- Ground runner of a drone's landing gear, one on each side.
- Datum: the middle of its length.
- Two legs meet it 80 mm fore and aft of the datum, in clamps with a 22 mm seat. An M3 bolt crosses each clamp and the runner, 20.5 degrees off horizontal.
- Rubber feet with a 21.4 mm bore push over both ends. Only they touch the ground, from 10 mm inside the runner's end to 1 mm beyond it; they should stand at least 250 mm out, so that the aircraft doesn't tip.
- Load: a 60.5 kg aircraft landing at 2 g on one runner, 594 N at each foot, without a lasting bend.
- Wet grass, grit and salt.
- 1,000 a year.

The seats and the feet set the outside at 22 mm, which leaves wall, length and alloy. At 590 mm long, the tube puts the feet's contact 285 to 296 mm out.

The worst bending lies between the legs: 594 N × (296 − 80) mm = 128 N m. A 1.5 mm wall has a section modulus of 464 mm³, so the stress is 276 MPa. That is just where 6061-T6 yields. A 2.5 mm wall in 6061 would bring it to 191 MPa, but the tube would weigh over half as much again. I keep 1.5 mm and take 7075-T6, which yields near 500 MPa and springs back.

The two 3.4 mm cross holes follow the bolts, 20.5 degrees off horizontal. That keeps them near the tube's neutral plane and away from the top and bottom, where the stress peaks.

The tube is sawn to length, drilled in a jig and anodised against salt and wet.

The part in build123d (millimetres):

```python
"""Skid tube. It runs along z from one end, so the middle of its length is at z = 295; the bolts cross it along x."""

from build123d import *

CLEAR = {3: 3.4, 4: 4.5, 5: 5.5}
LEG_D = 22
LEG_WALL = 1.5
LEG_Y = 80
SKID_L = 590


def hole(at, along, d, depth, **more):
    return dict(at=at, along=along, d=d, depth=depth, **more)


def rod(at, along, d, length):
    return Solid.make_cylinder(d / 2, length, Plane(at, z_dir=along))


def cone(at, along, d0, d1, length):
    return Solid.make_cone(d0 / 2, d1 / 2, length, Plane(at, z_dir=along))


def drill(holes):
    """Cuts a list of holes in the piece that is being built; threads are plain, at their major diameter."""
    for cutters in ([rod(h["at"], h["along"], h.get("ream", h["d"]), h["depth"]) for h in holes],
                    [rod(h["at"], h["along"], h["tap"], h["tap_depth"]) for h in holes if "tap" in h],
                    [cone(h["at"], h["along"], h["countersink"], 0, h["countersink"] / 2) for h in holes if "countersink" in h]):
        if cutters:
            add(cutters, mode=Mode.SUBTRACT)


SKID_TUBE_HOLES = [hole((LEG_D / 2, 0, SKID_L / 2 + way * LEG_Y), (-1, 0, 0), CLEAR[3], LEG_D + 3) for way in (-1, 1)]
d = LEG_D
wall = LEG_WALL
length = SKID_L
holes = SKID_TUBE_HOLES

with BuildPart() as piece:
    with BuildSketch():
        Circle(d / 2)
        Circle(d / 2 - wall, mode=Mode.SUBTRACT)
    extrude(amount=length)
    drill(holes)

result = piece.part
```
